The front of this two-wheeled school car has no wheel; it slides on the piece you are to design. One per car, 20,000 a year. Take the upper of two fixing pins as datum. The second pin is 8 mm straight below it. Both are 4.8 mm thick and run across the car through the building set's round holes (4.9 mm, counterbored 6.2 by 0.8 mm). The beams that hold the pins have inner faces 16.2 mm apart. The car stands 4.6° nose up, and the floor is then 35.6 mm below the upper pin. The piece carries part of a 225 g car over smooth floors and table tops. A child may also push its lower end rearward with 20 N.

The push decides the section. At the lower pin, 24 mm above the tip's centre, 20 N makes 480 N mm. A leg 7.4 mm deep and 15.8 mm wide has about 95 mm³ left beside the hole, which gives 5 MPa, and ABS takes that easily. The 15.8 mm also fills the gap between the beams with 0.2 mm to spare on each side, so the nose does not wobble.

The tip is a half round of 3.7 mm radius, centred 32 mm below the upper pin. It meets the floor with the same curve if the car's tilt changes a little, and has no edge to catch while the car runs straight. But the car turns by driving its two wheels unequally, and the nose then slides sideways: on a plain half round a sharp side edge would lead, only 0.1 mm above the floor, and could catch on a joint. So the side edges of the tip are rounded to 0.8 mm next to the floor, and the rounding fades out up the half round. The lowest hole has no counterbores: they would leave only 0.5 mm of wall there, and the rounding would break into them. Without them the wall is 1.1 mm, and 0.4 mm of flat side is left between the hole and the rounding.

Holes continue every 8 mm down the leg and along a 16 mm foot that runs rearward from the top. At this width solid plastic would sink, so the moulding is cored from both sides to a 1.4 mm web.

The model, in build123d:

```python
"""Nose. Origin on the upper pin's axis, in the middle of the width; x rearward, y up, z across the car."""

from build123d import *

STUD = 8
BEAM_W = 7.4
BEAM_T = 7.8
PIN_HOLE = 4.9
COUNTERBORE = 6.2
COUNTERBORE_DEEP = 0.8
COUNTERBORE_DRAFT = 3
POCKET_W = 4.8  # cored pockets between the holes
POCKET_RING = 7
WEB = 1.4
AXLE_D = 4.8
AXLE_RIB = 1.8
SLIP = 0.1  # a cross hole is this much larger than its axle
GRIP = (0.04, 1.5)  # two ribs in it: closer than the axle is wide by, and long; from moulds true to 0.01 they take 10 to 18 N to push
GRIP_RAMP = 0.6  # at each end of a rib
FLARE = (0.2, 1.1)  # mouth of a cross hole: wider on each side by, long
DRAFT = 0.7
NOSE_T = 2 * STUD - 0.2
NOSE_DROP = 4 * STUD
TIP_ROUND = 0.8  # of the tip's side edges, next to the floor


def cross(more=0.0):
    """Section of the 4.8 mm cross axle."""
    with BuildSketch() as section:
        Rectangle(2 * AXLE_D, AXLE_RIB + more)
        Rectangle(AXLE_RIB + more, 2 * AXLE_D)
        fillet(section.vertices().sort_by_distance((0, 0, 0))[:4], 0.3)
        Circle((AXLE_D + more) / 2, mode=Mode.INTERSECT)
    return section.sketch


def band(path, width):
    """A strip with round ends along a path."""
    with BuildSketch() as strip:
        for a, b in zip(path, path[1:]):
            SlotCenterPoint((Vector(a) + Vector(b)) / 2, b, width)
    return strip.sketch


def pockets(path, holes, slot=None):
    """The waisted pockets that core a beam out between its holes."""
    with BuildSketch() as cores:
        add(band(path, POCKET_W))
        with Locations(*holes):
            Circle(POCKET_RING / 2, mode=Mode.SUBTRACT)
        if slot:
            add(band(slot, POCKET_RING), mode=Mode.SUBTRACT)
    return cores.sketch


def cross_hole(length, mouths=(1, -1), grip=GRIP):
    """The room of a cross hole along z, flared at its mouths. The axle slides in it; in a through hole two ribs grip its tips and spring the eye oval."""
    flare = min(FLARE[1], length / 7)
    land = {side: length / 2 - flare * (side in mouths) for side in (1, -1)}
    crest, foot, reach = (AXLE_D - grip[0]) / 2, (AXLE_D + SLIP) / 2 + 0.05, grip[1] / 2
    with BuildPart() as room:
        with BuildSketch(Plane.XY.offset(-land[-1])):
            add(cross(SLIP))
        extrude(amount=land[1] + land[-1])
        for side in mouths:
            for z, more in ((land[side], SLIP), (length / 2, SLIP + 2 * FLARE[0])):
                with BuildSketch(Plane.XY.offset(side * z)):
                    add(cross(more))
            loft()
        if len(mouths) == 2:
            for turn in (-45, 135):
                with BuildSketch(Plane.XZ.rotated((0, 0, turn))):
                    Polygon((crest, reach), (crest, -reach), (foot, -reach - GRIP_RAMP), (foot, reach + GRIP_RAMP), align=None)
                revolve(axis=Axis.Z, revolution_arc=90, mode=Mode.SUBTRACT)
    return room.part


def beam(path, rounds, crosses=(), slot=None, thickness=BEAM_T, plain=()):
    """A perforated beam, parted in the middle of its thickness. A cross hole is a place and a turn; the plain ones of the round holes have no counterbores."""
    with BuildPart() as part:
        extrude(band(path, BEAM_W), amount=thickness / 2, both=True, taper=DRAFT)
        with BuildSketch():
            with Locations(*rounds):
                Circle(PIN_HOLE / 2)
            if slot:
                add(band(slot, PIN_HOLE))
        extrude(amount=thickness / 2, both=True, taper=-DRAFT, mode=Mode.SUBTRACT)
        for side in (1, -1):
            face = Plane.XY.offset(side * thickness / 2)
            with BuildSketch(face):
                with Locations(*[hole for hole in rounds if hole not in plain]):
                    Circle(COUNTERBORE / 2)
                if slot:
                    add(band(slot, COUNTERBORE))
            extrude(amount=-side * COUNTERBORE_DEEP, taper=COUNTERBORE_DRAFT, mode=Mode.SUBTRACT)
            with BuildSketch(face):
                add(pockets(path, [*rounds, *[place for place, _ in crosses]], slot))
            extrude(amount=-side * (thickness - WEB) / 2, taper=DRAFT, mode=Mode.SUBTRACT)
        for place, turn in crosses:
            with Locations(Location(place, turn)):
                add(cross_hole(thickness), mode=Mode.SUBTRACT)
    return part.part


holes = [(2 * STUD, 0), (STUD, 0), *[(0, -k * STUD) for k in range(5)]]

with BuildPart() as nose:
    add(beam([holes[0], (0, 0), (0, -NOSE_DROP)], holes, thickness=NOSE_T, plain=holes[-1:]))
    # Centres of the roundings: 0.01 further out than the drafted faces ask, so that the cut crosses them cleanly
    low, wide = TIP_ROUND + 0.08 - BEAM_W / 2 - NOSE_DROP, NOSE_T / 2 + 0.01 - TIP_ROUND
    with BuildSketch(Plane.YZ):
        with Locations(Location((low, wide), 90), Location((low, -wide), 180)):
            Rectangle(2 * TIP_ROUND, 2 * TIP_ROUND, align=Align.MIN)
            Circle(TIP_ROUND, mode=Mode.SUBTRACT)
    extrude(amount=BEAM_W, both=True, mode=Mode.SUBTRACT)

result = nose.part
```
